- Double arm that swaps two BT30 tools between pocket and spindle: swings on, drops 80 mm, turns half a turn, rises.
- Datum: the arm's axis, and z = 0 in the middle of the holders' grooves. Tools stand 250 mm to each side.
- Groove: root radius 19, root 3.4 wide, flanks at 30°, rim radius 23.
- The spindle's drive keys hang down to z = 5.6 over the claws.
- Shaft: flange on z = 4, spigot 19.96, six M6 on a 42 circle.
- Per claw: a key 15.8 wide, top at z = -4, behind the tool, with an M4 screw 27.4 from its centre; a locking slider 11.9 wide, z = -5.95 to 1.45, moving along the arm 15 off the tool's centre, on a cover with two M4 screws; its 4.94 pin rises 38 inward.
- The head passes 34 from the parked arm's centreline.
- A 3 kg tool at 18.5 rad/s pulls outward with 3 x 18.5² x 0.25 = 257 N.
- Coolant, chips; 400 a year.

Each claw must slide sideways onto a holder and still keep it during a fast half turn.

- **Claws:** they open the way the arm swings. A ridge 4 mm wide at radius 19.6 enters the groove and stays 0.6 off its root, so the flanks carry the tool.
- **Finger:** the outer side runs 18 mm past the tool's centre. If it ended at the centre, the 257 N would act at the ridge's very end, and braking could roll the tool out.
- **Slider:** it closes the open side. Its slot, 12 wide and 7.5 deep, is cut from below and leaves 2.5 mm as a roof.
- **Thickness:** 10 mm, from z = -6 to 4. The top passes 1.6 mm under the spindle's keys.
- **Plan:** 62 mm wide at the hub and 48 further out, which saves swinging mass.

The arm is milled from flat alloy steel bar. A ball mill cuts the ridges' flanks in steps. It is nitrided, since the ridges rub at every change, and blackened.

CAD program (CadQuery, mm):

```python
"""Changer arm. Parked along y; each claw opens the way that the arm swings."""

import math
import cadquery as cq

CLEARANCE = {4: 4.5, 5: 5.5, 6: 6.6, 8: 9, 10: 11, 12: 13.5, 14: 15.5, 16: 17.5}


def contour(points):
    """A closed outline through (x, y, corner radius); its first and last corners are sharp."""
    outline = cq.Workplane("XY", origin=(0, 0, ARM_UNDER)).moveTo(*points[0][:2])
    for before, (x, y, r), after in zip(points, points[1:], points[2:]):
        if r:
            p = cq.Vector(x, y)
            a, b = ((cq.Vector(*q[:2]) - p).normalized() for q in (before, after))
            half_angle = a.getAngle(b) / 2
            start = p + a * (r / math.tan(half_angle))
            middle = p + (a + b).normalized() * (r / math.sin(half_angle) - r)
            end = p + b * (r / math.tan(half_angle))
            outline = outline.lineTo(start.x, start.y).threePointArc((middle.x, middle.y), (end.x, end.y))
        else:
            outline = outline.lineTo(x, y)
    return outline.lineTo(*points[-1][:2]).close()


KEY_W = 15.9
ARM_R = 250
ARM_UNDER, ARM_TOP, CLAW_R, RIDGE_R, RIDGE_HALF, RIDGE_FLANK = -6, 4, 31, 19.6, 2, 30
CLAW_FINGER = 18
CLAW_KEY_SEAT = -4
SLIDER_X = 15
SLIDER_W = 12
SLIDER_TOP = 1.5
SLIDER_TAIL = 66
LOCK_AT = (SLIDER_X, 38)
SLIDER_COVER_SCREWS = [(2, 40 - ARM_R), (SLIDER_X, 82 - ARM_R)]
CLAW_KEY_SCREWS = [(-27.4, -ARM_R)]


def ridge_radius(z):
    """The claw's ridge takes the V groove of a BT30 holder."""
    return RIDGE_R + (abs(z) - RIDGE_HALF) / math.tan(math.radians(RIDGE_FLANK))


half = [
    (CLAW_R, 0, 0),
    (CLAW_R, -40, 60),
    (24, 90 - ARM_R, 60),
    (24, 25.5 - ARM_R, 3),
    (0, 25.5 - ARM_R, 3),
    (0, -ARM_R - RIDGE_R, 0),
    (CLAW_FINGER, -ARM_R - RIDGE_R, 5),
    (CLAW_FINGER, -ARM_R - CLAW_R, 5),
    (-CLAW_R, -ARM_R - CLAW_R, CLAW_R),
    (-CLAW_R, 13 - ARM_R, 12),
    (-24, 27 - ARM_R, 12),
    (-24, 90 - ARM_R, 60),
    (-CLAW_R, -40, 60),
    (-CLAW_R, 0, 0),
]  # the waist saves swinging mass
ridge = [(0, ARM_UNDER), *[(ridge_radius(z), z) for z in (ARM_UNDER, -RIDGE_HALF, RIDGE_HALF, ARM_TOP)], (0, ARM_TOP)]

# One half of the arm, with its claw
arm = contour(half).extrude(ARM_TOP - ARM_UNDER)

# Ridge: round the holder, then straight out along the finger
claw = (0, -ARM_R, 0)
arm = arm.cut(cq.Workplane("XZ", origin=claw).polyline(ridge).close().revolve(360, (0, 0), (0, 1)))
arm = arm.cut(cq.Workplane("YZ", origin=claw).polyline([(-r, z) for r, z in ridge]).close().extrude(CLAW_FINGER))

# Seat of the claw's key
key_seat = cq.Workplane("XY", origin=(-CLAW_R - 5, -ARM_R, ARM_UNDER)).box(
    CLAW_R + 5 - RIDGE_R, KEY_W, CLAW_KEY_SEAT - ARM_UNDER, centered=(False, True, False)
)
arm = arm.cut(key_seat)

# Slot of the slider
slider_slot = (
    cq.Workplane("XY", origin=(SLIDER_X, 20 - ARM_R, ARM_UNDER))
    .box(SLIDER_W, SLIDER_TAIL + 10 - 20, SLIDER_TOP - ARM_UNDER, centered=(True, False, False))
    .edges("|Z")
    .fillet(3)
)
arm = arm.cut(slider_slot)

arm = (
    arm.faces(">Z")
    .workplane(origin=(0, 0, 0))
    .pushPoints([(LOCK_AT[0], LOCK_AT[1] - ARM_R)])
    .hole(5)
)
arm = (
    arm.faces(">Z")
    .workplane(origin=(0, 0, 0))
    .pushPoints(SLIDER_COVER_SCREWS + CLAW_KEY_SCREWS)
    .hole(4)
)

# Both halves, and the hub's holes
arm = arm.union(arm.rotate((0, 0, 0), (0, 0, 1), 180))
arm = arm.faces(">Z").workplane(origin=(0, 0, 0)).hole(20)
arm = arm.faces(">Z").workplane(origin=(0, 0, 0)).polarArray(42 / 2, 0, 360, 6).hole(CLEARANCE[6])

result = arm
```
